This part is the screen round two signal pins in a vehicle data connector, and the surface on which the female screen slides. It must be conductive and closed all round.

Zero is the connector's mating face. The female screen enters at the mouth and slides on the inside; the outside is fixed by the housing's bore: an oval of 5.8 × 3.8 mm on centres 2.0 mm apart, starting at 2.8 mm. Inside, a plastic insulator of 5.3 × 3.3 mm lies from 8.5 to 18.7 mm. It slides in from the rear and must not move forwards when unmating drags on the pins; its underside has a groove 0.35 mm deep and 1.3 mm wide at the surface, with 45° flanks, open at the front and ending round a centre at 9.6 mm. Behind it comes a brass plug, 5.34 × 3.34 mm, up to a shoulder at 20.4 mm. In each narrow side of the plug, at 19.6 mm, is a pocket 1.2 mm wide and 0.5 mm deep.

The housing gives 0.05 mm of clearance outside. Expect −40 to +105 °C and 2,000,000 a year.

The fixed outside and the insulator leave 0.25 mm for the wall, so strip is the natural start. Phosphor bronze is springy enough to stay tight on the plug, which is 0.02 mm larger per side than the bore. The strip is stamped, curled into an oval 17.6 mm long, laser-welded along its seam and tinned. There are no windows or tangs, so the screen has no gap and the outside has no edge to catch.

A dimple in the floor, 0.3 mm high, runs in the insulator's groove and is its front stop. At assembly two dents are pressed in with a 1 mm ball, 0.25 mm deep, over the plug's pockets. They lock the tube endwise without having to form the brass. The mouth has an internal lead-in, 0.15 mm over a length of 0.35 mm.

The model, in CadQuery:

```python
"""Outer contact."""

import cadquery as cq

PITCH = 2.0  # of the pins, and of the centres of every oval
SHELL_X, SHELL_R, SHELL_T = 2.8, 1.9, 0.25
MOUTH_LEAD, MOUTH_CHAMFER = 0.35, 0.15
DIMPLE_X, DIMPLE_D, DIMPLE_H = 9.6, 0.6, 0.3
SHELL_BORE = SHELL_R - SHELL_T
HEAD_X = 20.4
DENT_X = 19.6
DENT_R = 0.5
DENT_DEPTH = 0.25


def across(x):
    """The sketch plane square to the axis at x: its own x is y, its own y is z."""
    return cq.Workplane("YZ", origin=(x, 0, 0))


def oval(radius):
    return PITCH + 2 * radius, 2 * radius


def dent_places():
    """The centres of the two dents that the crimp sinks in the outer contact, over the pockets of the brass plug."""
    return [(DENT_X, side * (PITCH / 2 + SHELL_R + DENT_R - DENT_DEPTH), 0) for side in (-1, 1)]


shell = (
    across(SHELL_X)
    .slot2D(*oval(SHELL_R))
    .slot2D(*oval(SHELL_BORE))
    .extrude(HEAD_X - SHELL_X)
)

# A dimple in the floor is the insulator's front stop
dimple = cq.Workplane(obj=cq.Solid.makeCone(DIMPLE_D / 2 + DIMPLE_H, DIMPLE_D / 2, DIMPLE_H))
shell = shell.union(dimple.translate((DIMPLE_X, 0, -SHELL_BORE)))
shell = shell.cut(dimple.translate((DIMPLE_X, 0, -SHELL_R)))

# Coined lead-in, and the dents
mouth = (
    across(SHELL_X)
    .slot2D(*oval(SHELL_BORE + MOUTH_CHAMFER))
    .workplane(offset=MOUTH_LEAD)
    .slot2D(*oval(SHELL_BORE))
    .loft(ruled=True)
)
envelope = across(SHELL_X).slot2D(*oval(SHELL_R)).extrude(HEAD_X - SHELL_X)
shell = (
    shell.cut(mouth)
    .union(cq.Workplane("XY").pushPoints(dent_places()).sphere(DENT_R + SHELL_T))
    .cut(cq.Workplane("XY").pushPoints(dent_places()).sphere(DENT_R))
    .intersect(envelope)
)

result = shell
```
